Stones and grass can reach a drone's camera from below. Close that gap with a piece that needs no screws of its own and lets some air up to the warm camera.

Datum: x from the middle plane, y aft, z above ground. The camera's metal side pieces have inner faces at x ±11.5 and reach down to z 2, so they take the hard knocks. Between them runs a 5 mm round crossbar at y -152.3, z 7; you may thread your piece onto it before it is fitted.

Behind, the 3 mm floor plate lies from z 6.5 to 9.5. Its front edge is straight, at y -128, for x from 6.5 to 10.4 on each side. Between these stretches it stands forward, to y -129.4 for x within ±4; outboard of them it slopes forward, to y -128.4 at x 11.5. The whole nose slides onto it from the front.

The camera swings down to z 9 near y -133, and to about z 11 at y -129. Use is outdoors from -20 °C; we build 2,000 a year.

With no screws allowed, the piece must hold by its own spring, and it must shrug off stones. TPU does both, and moulding forms eyes, forks and plate in one shot.

Two eyes grip the crossbar. Their 4.7 mm bore is 0.3 under the bar, so they neither rattle nor turn freely. Each is 4 mm wide and ends at x 11.5, where the side pieces keep the guard centred.

At the back, two forks push over the floor plate's edge as the nose slides on. They are 3.8 mm wide, inside the 3.9 mm stretches of straight edge, and reach 2 mm over the plate with lips 1.2 mm thick.

Between them lies a plate 1.6 mm thick, from z 6 to 7.6. That leaves 1.4 mm under the camera at its lowest. Six slots, 1.1 mm wide, let air through and keep stones out. Between the eyes the plate runs forward to y -149.5, 0.3 mm short of the bar. If it stopped at y -143.5, it would leave 6.3 mm open behind the bar, and a 6 mm stone would get up to the camera there.

The mould parts through the eyes' axis. A slide from each side carries a pin for the eye's bore and a blade for the fork's slot, which the two halves alone could not free.

The model, in CadQuery:

```python
"""Chin guard."""

import cadquery as cq

PLATE = 3
BELLY = 6.5  # underside of the bottom plate, over the floor
DECK = BELLY + PLATE
NOSE_Y = -129.4
CHEEK_X = 11.5
BAR = (-152.3, 7)
BAR_D = 5
CHIN_Z, CHIN_T, CHIN_EYE, CHIN_EYE_W, CHIN_BORE = 6, 1.6, 7.4, 4, BAR_D - 0.3
FORK_X, FORK_Y, FORK_LIP, FORK_REACH = (6.6, 10.4), -128, 1.2, 2  # two forks hold the chin guard on the bottom plate's edge


def whole(half):
    """An outline from its half on the +x side."""
    return [*half, *((-x, y) for x, y in reversed(half) if x)]


def side_view(x):
    """A workplane across the aircraft at x, on which points are (y, z)."""
    return cq.Workplane("YZ", origin=(x, 0, 0))


def fork_slot():
    """The bottom plate's room in the chin guard's forks."""
    return (
        cq.Workplane("XY")
        .box(2 * (FORK_X[1] + 0.2), 20.15, PLATE, centered=(True, False, False))
        .translate((0, FORK_Y - 0.15, BELLY))
    )


inner, tip, low, high = CHEEK_X - CHIN_EYE_W, FORK_Y + FORK_REACH, BELLY - FORK_LIP, DECK + FORK_LIP

# between the eyes the plate ends 0.3 short of the bar, to keep stones out
chin = (
    cq.Workplane("XY", origin=(0, 0, CHIN_Z))
    .polyline(whole([(inner, BAR[0] + BAR_D / 2 + 0.3), (inner, BAR[0]), (CHEEK_X, BAR[0]), (CHEEK_X, NOSE_Y + 0.4), (10.8, FORK_Y - 0.3), (6.2, FORK_Y - 0.3), (4.2, NOSE_Y - 0.3)]))
    .close()
    .extrude(CHIN_T)
)
for side in (1, -1):
    slots = (
        cq.Workplane("XY", origin=(0, 0, CHIN_Z))
        .pushPoints([(side * 5, -138.5 + 2.7 * k) for k in range(3)])
        .slot2D(5, 1.1, side * 45)
        .extrude(CHIN_T)
    )
    chin = chin.cut(slots)

for x in (FORK_X[0], -FORK_X[1]):
    fork = (
        side_view(x)
        .polyline([(NOSE_Y - 1.6, CHIN_Z), (NOSE_Y, low), (tip, low), (tip, high), (NOSE_Y + 0.6, high), (NOSE_Y - 0.6, CHIN_Z + CHIN_T)])
        .close()
        .extrude(FORK_X[1] - FORK_X[0])
    )
    chin = chin.union(fork)
chin = chin.cut(fork_slot())

for x in (inner, -CHEEK_X):
    chin = chin.union(side_view(x).center(*BAR).circle(CHIN_EYE / 2).extrude(CHIN_EYE_W))
chin = chin.cut(side_view(-CHEEK_X).center(*BAR).circle(CHIN_BORE / 2).extrude(2 * CHEEK_X))

result = chin
```
